Three screws on each side of a robot's head have to be hidden under a round ear cover that staff can pull off without tools. It fits a seat with a 92.4 mm bore, whose floor is 3 mm above the ear's base plane. From there up to 4.7 mm a groove widens the bore to 94.2, and closes again at 45 degrees by 5.6; the seat's rim ends at 10. A decorative bezel 58 mm across is bonded on top, with its underside at 17.5 mm. There is no load beyond handling, and at two a robot the need is 300 a year.

The cover has to snap in and let go again, so the clips decide the design. Short upright tongues would be stiff, and would bend across the printed layers. I run three arms round the rim instead, each cut free over 28 degrees, about 22 mm. They bend along the layers.

Each arm is 2.5 mm thick, with a barb at its free end that catches 0.6 mm behind the seat's edge. Over the 16 mm from its root to the near end of the barb the strain is 3 x 2.5 x 0.6 / (2 x 16²) = 0.9%, which PA12 takes repeatedly. The barb has a lead-in of about 30 degrees for pushing on, and a 45 degree back that releases when pulled.

The rim is 92 mm across and stands on the seat's floor. From 10.5 mm up the dome curves in to a recess 58.4 mm across and 3 mm deep, where a 2 mm ledge carries the bezel. It is painted black.

A plain rim would give fingers no hold: the gap to the seat is only 0.2 mm, and from 10.5 mm up the cover's side leans in by 35 degrees or more, so a grip slips off. So it has three fingernail notches midway between the arms, each 16 mm long, from 10 to 11.5 mm up and cut in to a radius of 44 mm. They give a lip 1.2 mm deep to pull on, and leave 1 mm of wall.

The model, in CadQuery:

```python
"""Ear dome."""

import cadquery as cq

EAR_SEAT = 125
EAR_DOME_D = 92
EAR_CAP_D = 50
EAR_TIP = 147
EAR_ARM = 28
EAR_CLIP = 7.5
EAR_BARB = 0.6
EAR_NOTCH = 20


def turned(profile, arc, start):
    """A section of (radius, z) corners, revolved about Z through arc degrees from start."""
    solid = cq.Workplane("XZ").polyline(profile).close().revolve(arc, (0, 0, 0), (0, 1, 0))
    return solid.rotate((0, 0, 0), (0, 0, 1), start)


r, cap, top = EAR_DOME_D / 2, EAR_CAP_D / 2 + 4.2, EAR_TIP - EAR_SEAT - 1.5
result = (
    cq.Workplane("XZ")
    .moveTo(cap, top)
    .lineTo(cap, top - 3)
    .lineTo(cap - 5, top - 3)
    .lineTo(cap - 5, top - 5)
    .lineTo(cap + 1, top - 5)
    .radiusArc((r - 2.5, 9), 26)
    .lineTo(r - 2.5, 3)
    .lineTo(r, 3)
    .lineTo(r, 10.5)
    .radiusArc((cap, top), -24)
    .close()
    .revolve(360, (0, 0, 0), (0, 1, 0))
    .rotate((0, 0, 0), (0, 0, 1), 45)
)

# Three clips, with a 30 degree lead-in and a 45 degree face that lets go. Their arms run round the rim, along the printed layers
barb = EAR_BARB + 0.2
window = [(r - 4, 2), (r + 1, 2), (r + 1, 8.8), (r - 4, 8.8)]
arm = [(r - 5, 3.5), (r + 2, 3.5), (r + 2, 8), (r - 5, 8)]
clip = [(r - 1, 3.5), (r, 3.5), (r + barb, 4.8), (r, 4.8 + barb), (r - 1, 4.8 + barb)]
for angle in range(0, 360, 120):
    slot = turned(window, EAR_ARM + 1, angle - 1).cut(turned(arm, EAR_ARM + 1, angle))
    result = result.cut(slot).union(turned(clip, EAR_CLIP, angle))

# Three fingernail notches to pull it off by, midway between the arms and level with the seat's rim
notch = [(r - 2, 10), (r + 1, 10), (r + 1, 11.5), (r - 2, 11.5)]
for angle in range(0, 360, 120):
    result = result.cut(turned(notch, EAR_NOTCH, angle + 60 + (EAR_ARM - EAR_NOTCH) / 2))
```
